A prosthetist sets the angle of an artificial leg at this part, which joins the shank's tube to the ankle. Measure from the centre of the ankle's steel dome, of 22 mm radius. On the dome stands an inverted pyramid, 18 mm square at its top, 29 mm up, with flanks at 14 degrees; the part must tilt 10 degrees each way on it and lock there with four M8 × 16 set screws, square to the flanks at 24 mm height; past 5 degrees, a screw that follows the pyramid in is changed for an M8 × 20. The tube, 30 mm outside, ends 34 mm up and must turn for toe-out, then hold 50 N m. A cover with a 60.5 mm opening slides on from below and ends at 27 mm height, and the set screws' keys come in under its hem; the key for the tube's clamp comes through a slot in the cover's outer side, 56.5 mm up. The worst moment is 418 N m, with 3,098 N downward. Water drains through the tube and leaves by a groove in the dome's side. Yearly need: 150.

Tube bore and dome seat must share one axis, so I turn both from 7075-T6 bar and mill the rest.

The hollow seat carries the weight. Above it, a 27.8 mm square pocket lets the pyramid lean 10 degrees and then stops it. One set screw can see 418 / 0.0252 = 16.6 kN, so the body is 50 mm across and gives each screw about 10 mm of thread. At full tilt one screw follows the pyramid 3.8 mm in, which would leave an M8 × 16 under 6 mm; the M8 × 20 brings that back to about 10 mm. The body's lower end is a 14 degree cone, square to the screws, which also leaves the key room.

The tube sits 30 mm deep in a collar with a wall of about 3 mm and a 1.5 mm slit, closed by one M5 screw. The slit ends in an 8 mm hole, so that the collar closes without cracking. Behind the screw the lug is cut back to the wall, which lets the screw's force reach the tube. A 20 mm hole between bore and pocket passes water. An R3 blend eases the collar's root.

The part in build123d (millimetres):

```python
"""Receiver clamp. Pyramid receiver under a tube clamp; origin at the centre of its hollow seat."""

from math import cos, radians, sin, sqrt, tan
from build123d import *

DOME_R = 22
PYRAMID = 18
PYRAMID_TOP = 29
FLANK = 14
TILT = 10
SEAT_LOW, RECEIVER_D, RECEIVER_LOW_D, RECEIVER_TOP, TUBE_STOP = 11.5, 50, 43, 36, 34
POCKET_R, POCKET_TOP, WEB_HOLE = 5.5, 31, 20
SET_D = 8
SET_L = 16
SET_Z = 24
POCKET = round(2 * (PYRAMID / 2 * cos(radians(TILT)) + PYRAMID_TOP * sin(radians(TILT))), 1)  # its walls stop the tilt
SET_TIP = PYRAMID / 2 - (PYRAMID_TOP - SET_Z) * tan(radians(FLANK))
CONE_TOP = SEAT_LOW + (RECEIVER_D - RECEIVER_LOW_D) / 2 / tan(radians(FLANK))
SEAT_R, SEAT_HIGH = sqrt(DOME_R**2 - SEAT_LOW**2), sqrt(DOME_R**2 - (WEB_HOLE / 2) ** 2)
SET_TURNS = range(0, 360, 90)
TUBE_D = 30
LEAD_IN = 0.5
BORE = TUBE_D + 0.04  # a close sliding fit, which the pinch screw can take up
COLLAR_D, COLLAR_L, COLLAR_BLEND, LUG_W, LUG_BLEND = 36, 30, 3, 16, 5.5
PINCH_D = 5
PINCH_HOLE = 5.5
PINCH_SPOT = 9
PINCH_X, PINCH_IN = 19.5, 7.5
SLIT, SAW_D, SAW_X, SAW_IN = 1.5, 32, 29.5, 12.5
RELIEF_D, RELIEF_IN = 8, 22  # the slit ends in this hole, so that the collar closes and doesn't crack
WAIST_X, WAIST_IN, WAIST_L, WAIST_R = 17, 21, 12, 5.5  # behind the screw the lug is cut back to the collar's wall, so that the screw's force reaches the tube


def face_near(part, *point):
    return part.faces().sort_by(lambda f: f.distance_to(point))[0]


def collar(length):
    """A slit tube clamp, its mouth at z = 0 and its bore toward +z, with the lug for its pinch screw on the +x side; its root ends in a blend."""
    with BuildPart() as part:
        with BuildSketch() as outline:
            Rectangle(RECEIVER_D, LUG_W, align=(Align.MIN, Align.CENTER))
            Circle(RECEIVER_D / 2, mode=Mode.INTERSECT)
            Circle(COLLAR_D / 2)
            fillet(outline.vertices().group_by(Axis.X)[-2], LUG_BLEND)
            Circle(BORE / 2, mode=Mode.SUBTRACT)
        extrude(amount=length)
        with BuildSketch(Plane.XY.offset(length)):
            Circle(RECEIVER_D)
        extrude(amount=COLLAR_BLEND)
        fillet(face_near(part, 0, RECEIVER_D / 2, length).inner_wires()[0].edges(), COLLAR_BLEND)
        with BuildSketch():
            Circle(RECEIVER_D / 2)
        extrude(amount=length, mode=Mode.INTERSECT)
        chamfer(part.faces().sort_by(Axis.Z)[0].inner_wires()[0].edges(), LEAD_IN)
        with BuildSketch(Plane.XZ.offset(SLIT / 2)):
            with Locations((SAW_X, 0)):
                SlotCenterToCenter(2 * SAW_IN, SAW_D, rotation=90)
        extrude(amount=-SLIT, mode=Mode.SUBTRACT)
        with BuildSketch(Plane.YZ):
            with Locations((0, RELIEF_IN)):
                Circle(RELIEF_D / 2)
        extrude(amount=RECEIVER_D, mode=Mode.SUBTRACT)
        with BuildSketch(Plane.XZ):
            with Locations((WAIST_X, WAIST_IN)):
                RectangleRounded(LUG_W, WAIST_L, WAIST_R, align=(Align.MIN, Align.CENTER))
        extrude(amount=LUG_W, both=True, mode=Mode.SUBTRACT)
    return part.part


def pinch_hole(z):
    """Spot face, clearance hole and thread of a pinch screw at that height."""
    with BuildPart() as hole:
        for y, d, depth in ((-LUG_W / 2, PINCH_SPOT, LUG_W), (0, PINCH_HOLE, LUG_W), (0, PINCH_D, -LUG_W)):
            with BuildSketch(Plane.XZ.offset(-y)):
                with Locations((PINCH_X, z)):
                    Circle(d / 2)
            extrude(amount=depth)
    return hole.part


def set_screw_place(turn):
    """The outer end of a set screw; z points outward along it."""
    return Rot(0, 0, turn) * Pos(SET_TIP, 0, SET_Z) * Rot(0, 90 + FLANK, 0) * Pos(0, 0, SET_L)


mouth = TUBE_STOP + COLLAR_L
with BuildPart() as receiver:
    with BuildSketch(Plane.XZ):
        with BuildLine():
            seat = RadiusArc((SEAT_R, SEAT_LOW), (WEB_HOLE / 2, SEAT_HIGH), -DOME_R)
            Polyline(seat @ 1, (WEB_HOLE / 2, TUBE_STOP), (BORE / 2, TUBE_STOP), (BORE / 2, RECEIVER_TOP), (RECEIVER_D / 2, RECEIVER_TOP), (RECEIVER_D / 2, CONE_TOP), (RECEIVER_LOW_D / 2, SEAT_LOW), seat @ 0)
        make_face()
    revolve(axis=Axis.Z)
    with Locations(Pos(0, 0, mouth) * Rot(180, 0, 0)):
        add(collar(mouth - RECEIVER_TOP))
    add(pinch_hole(mouth - PINCH_IN), mode=Mode.SUBTRACT)
    with BuildSketch():
        RectangleRounded(POCKET, POCKET, POCKET_R)
    extrude(amount=POCKET_TOP, mode=Mode.SUBTRACT)
    with Locations(*[set_screw_place(turn) for turn in SET_TURNS]):
        Cylinder(SET_D / 2, 2 * SET_L, mode=Mode.SUBTRACT)

result = receiver.part
```
